Under the lid arm of a stir-fry machine, gears turn just above the steaming pan. We need the housing round them. The datum is the arm's flat underside and the stirrer's axis.

- A bearing 28 across stands 3 mm out of the arm.
- A fixed gear is screwed up through the housing's top into the arm: four M4 at radius 30, the first at 25 degrees. Its 4.7 mm peg sits at radius 24, at 0 degrees.
- An O-ring, 129 x 2, seals between arm and housing.
- Planet gears sweep out to radius 65.5.
- A rubber lip on the turning carrier runs about 29 below the datum and wants a smooth wall at radius 66.4.
- The lid's collar, bore radius 67.7, surrounds the housing, and a lip on it at 32.6 supports the lower edge. The closed head rests there with 35 N.

It meets steam, oil and washing. Make 3,000 a year.

Between the seal's track at 66.4 and the collar at 67.7 there is 1.3 mm. A wall of 0.8 puts the outside at 67.2 and leaves 0.5 to the collar. Moulded plastic that thin would not stay round under a seal; drawn 304 does, and it resists steam and washing.

The can is 32.5 deep, so its edge meets the collar's lip. The head's 35 N over the edge's 336 mm² is 0.1 MPa.

A blank of about 187 mm, plus trim, makes a cup 134 across, a ratio of 1.4, which one draw manages. The outside corner has a radius of 3.2. The wall is polished, since the rubber lip runs on it.

The top is pierced: 28.3 mm for the bearing, four holes of 4.5 for the screws and one of 5 for the peg. The rest stays closed, and the O-ring bears where the corner's round begins.

The model, in build123d:

```python
"""Gear can."""

import math
from build123d import *

SUN_SCREW_R = 30
PEG_AT, PEG_HOLE = (24, 0), 5
BEARING_D = 28
CAN_R, CAN_T, CAN_H, CAN_HOLE = 67.2, 0.8, 32.5, BEARING_D + 0.3
CUT = Mode.SUBTRACT
MIDDLE = [(0, 0)]


def polar(r, angle, about=(0, 0)):
    return (about[0] + r * math.cos(math.radians(angle)), about[1] + r * math.sin(math.radians(angle)))


def ring_of(r, count, first=0):
    return [polar(r, first + 360 * k / count) for k in range(count)]


def rounded(before, corner, after, radius):
    """Start, middle and end of the arc that rounds a corner."""
    a, b = (before - corner).normalized(), (after - corner).normalized()
    half = math.radians(a.get_angle(b)) / 2
    run = radius / math.tan(half)
    return corner + a * run, corner + (a + b).normalized() * (radius / math.sin(half) - radius), corner + b * run


def figure(*corners):
    """A flat face through corners (x, y), or (x, y, radius) where one is rounded."""
    points = [Vector(*c[:2]) for c in corners]
    turns = [rounded(points[k - 1], p, points[(k + 1) % len(points)], c[2]) if len(c) > 2 else (p,) for k, (p, c) in enumerate(zip(points, corners))]
    edges = []
    for turn, following in zip(turns, turns[1:] + turns[:1]):
        if len(turn) == 3:
            edges.append(Edge.make_three_point_arc(*turn))
        if (following[0] - turn[-1]).length > 1e-6:
            edges.append(Edge.make_line(turn[-1], following[0]))
    return Face(Wire(edges))


def beside(path, t):
    """The path that runs t to the left of a path with rounded corners."""
    points = [Vector(*c[:2]) for c in path]
    ways = [(b - a).normalized() for a, b in zip(points, points[1:])]
    out = []
    for corner, p, a, b in zip(path, points, ways[:1] + ways, ways + ways[-1:]):
        q = p + Vector(0, 0, 1).cross(a + b) * (t / (1 + a.dot(b)))
        out.append((q.X, q.Y, *[r - math.copysign(t, a.cross(b).Z * t) for r in corner[2:]]))
    return out


def post(d, z0, z1, at=MIDDLE, draft=0, mode=Mode.ADD, on=Plane.XY):
    """Round posts, d across at z0; with draft they narrow toward z1."""
    top = d / 2 - abs(z1 - z0) * math.tan(math.radians(draft))
    frames = [Plane(on.from_local_coords((x, y, z0)), on.x_dir, on.z_dir * math.copysign(1, z1 - z0)) for x, y in at]
    add([Solid.make_cone(d / 2, top, abs(z1 - z0), f) if draft else Solid.make_cylinder(d / 2, abs(z1 - z0), f) for f in frames], mode=mode)


def hole(d, z0, z1, at=MIDDLE, draft=0, on=Plane.XY):
    post(d, z0, z1, at, draft, CUT, on)


def turned(*corners, at=MIDDLE, mode=Mode.ADD):
    """Revolves a half section (radius, z) about the z axis."""
    solid = Solid.revolve(Plane.XZ * figure(*corners), 360, Axis.Z)
    add([Pos(x, y) * solid for x, y in at], mode=mode)


SUN_SCREWS = ring_of(SUN_SCREW_R, 4, 25)
CAN_PATH = [(0, 0), (CAN_R, 0, 3.2), (CAN_R, -CAN_H)]

with BuildPart() as can:
    turned(*CAN_PATH, *beside(CAN_PATH, -CAN_T)[::-1])
    hole(CAN_HOLE, 0, -CAN_T)
    hole(4.5, 0, -CAN_T, SUN_SCREWS)
    hole(PEG_HOLE, 0, -CAN_T, [PEG_AT])

result = can.part
```
